A quadcopter's battery rests on this piece and presses with 100 N over an area 133 mm long and 28 mm wide, centred at x = 5 from the hub's centre, with the nose toward −x. It screws with M3 to posts at (−111.5, ±20.5), (±37.5, ±22.5) and (145, ±19), and takes upward tabs of two 2.5 mm camera plates at y = ±13.75 from x = −106 to −96.5. At the tail it must hold down a soft antenna block that starts at x = 140.5 and stands 1.6 mm higher than the posts, but only 0.2 mm higher on the floors of two recesses outside y = ±12.2 that end at x = 150.3; the battery lead comes up just ahead of that block, a strap goes round the middle, and 600 are needed a year.

Between the middle posts the battery load makes 0.75 × 75² / 8 = 530 N mm. On a 2.5 mm plate with 37 mm of width left at the windows, that is 14 MPa, so routed carbon-epoxy sheet of that thickness is ample. Six windows under the battery take out about 4 g.

The tail is a fork. Its two 11 mm fingers end at x = 150, lie in the block's recesses and press it down as the post screws tighten. The 25 mm gap between them starts at x = 121, which leaves 19.5 mm ahead of the block for the battery lead.

Both long edges step in by 1.5 mm for about 29 mm near the middle, where a strap can sit without sliding. The camera slots have 0.05 mm of play a side and a lead-in underneath, because the plate is lowered onto the tabs.

CAD program (CadQuery, mm):

```python
"""Top plate. Carries the battery; its lead leaves through the fork at the tail."""

import cadquery as cq

PLATE_T = 2.5  # this plate and the camera plates
M3_CLEAR = 3.2
PLATE_CORNER_R = 1.25
OPENING_CORNER_R = 1.1
LEAD_IN = 0.4  # at the mouths of the tab slots
NOSE_POST, MIDDLE_POST, TAIL_POST = (-111.5, 20.5), (37.5, 22.5), (145, 19)
FORK_X, FINGER_END, FINGER_INSIDE, FINGER_OUTSIDE = 121, 150, 12.5, 23.5
TOP_OUTLINE = [
    (-114.5, 5), (-118, 10), (-118, 21), (-115, 24.5), (-109, 25), (-104, 20), (-94.5, 20), (-92.5, 21), (-89, 21), (-87, 20),
    (-68, 20), (-61, 27.5), (-24.5, 27.5), (-22.5, 26), (7, 26), (9, 27.5), (41, 27.5), (46, 22), (78, 22), (81, 18.5), (104, 18.5),
    (109, FINGER_OUTSIDE), (FINGER_END, FINGER_OUTSIDE), (FINGER_END, FINGER_INSIDE), (FORK_X, FINGER_INSIDE),
]
TOP_NOSE_SLOT = [(-70.5, 2), (-73.5, 6), (-90.5, 6), (-93.5, 7.5), (-95.5, 5.5), (-91.5, 2)]
TOP_WINDOW = [(54, 7), (56.5, 4.5), (78, 4.5), (80.5, 7), (75.5, 13.5), (67.5, 13.5)]  # the last of three pairs
TOP_WINDOW_PAIRS, TOP_WINDOW_PITCH = 3, 51
LEAD_HOLE = [(88, 0), (92, -5), (103.5, -5), (107.5, 0), (103.5, 5), (92, 5)]
FINGER_HOLE_D, FINGER_HOLE_X = 4.5, 127.5
CAMERA_W, CAMERA_SPACER = 19, 3  # the 19 mm micro camera standard, with a stock 3 mm spacer between the camera and the plate on each side
CAMERA_PLATE_Y = CAMERA_W / 2 + CAMERA_SPACER + PLATE_T / 2
UPPER_TAB = (-106, -96.5)
TAB_PLAY = 0.05
SLOT_RELIEF_D = 2


def pair(point):
    """Left and right."""
    return [(point[0], -point[1]), point]


def four(point):
    """Front left, front right, rear left, rear right."""
    return pair((-point[0], point[1])) + pair(point)


def left(points):
    """The same run of an outline on the left side."""
    return [(x, -y) for x, y in reversed(points)]


def rounded(points, radius):
    """A polygon with every corner rounded, as thick as the plate."""
    return cq.Workplane("XY").polyline(points).close().extrude(PLATE_T).edges("|Z").fillet(radius)


def tab_slots(tab):
    """The slots for one tab of each camera plate, relieved at the corners."""
    length, width = tab[1] - tab[0] + 2 * TAB_PLAY, PLATE_T + 2 * TAB_PLAY
    middle, reach = sum(tab) / 2, (length - SLOT_RELIEF_D) / 2
    slots = cq.Workplane("XY").pushPoints(pair((middle, CAMERA_PLATE_Y))).rect(length, width).extrude(PLATE_T)
    reliefs = (
        cq.Workplane("XY")
        .pushPoints(pair((middle - reach, CAMERA_PLATE_Y)) + pair((middle + reach, CAMERA_PLATE_Y)))
        .slot2D(width + SLOT_RELIEF_D, SLOT_RELIEF_D, 90)
        .extrude(PLATE_T)
    )
    return slots.union(reliefs)


def slot_lead_ins(tab):
    """What a 90 degree cutter takes from the mouths of those slots."""
    width = PLATE_T + 2 * TAB_PLAY
    return (
        cq.Workplane("XY")
        .pushPoints(pair((sum(tab) / 2, CAMERA_PLATE_Y)))
        .slot2D(tab[1] - tab[0] + 2 * (TAB_PLAY + LEAD_IN), width + 2 * LEAD_IN)
        .extrude(2 * LEAD_IN, taper=45)
    )


END_POSTS = pair(NOSE_POST) + pair(TAIL_POST)
POSTS = four(MIDDLE_POST) + END_POSTS

plate = rounded(TOP_OUTLINE + left(TOP_OUTLINE), PLATE_CORNER_R)
for opening in (TOP_NOSE_SLOT, left(TOP_NOSE_SLOT), LEAD_HOLE):
    plate = plate.cut(rounded(opening, OPENING_CORNER_R))
for window in (rounded(TOP_WINDOW, OPENING_CORNER_R), rounded(left(TOP_WINDOW), OPENING_CORNER_R)):
    for i in range(TOP_WINDOW_PAIRS):
        plate = plate.cut(window.translate((-i * TOP_WINDOW_PITCH, 0, 0)))
plate = plate.cut(tab_slots(UPPER_TAB)).cut(slot_lead_ins(UPPER_TAB))
plate = (
    plate.faces(">Z")
    .workplane(origin=(0, 0, 0))
    .pushPoints(POSTS)
    .hole(M3_CLEAR)
    .pushPoints(pair((FINGER_HOLE_X, TAIL_POST[1])))
    .hole(FINGER_HOLE_D)
)

result = plate
```
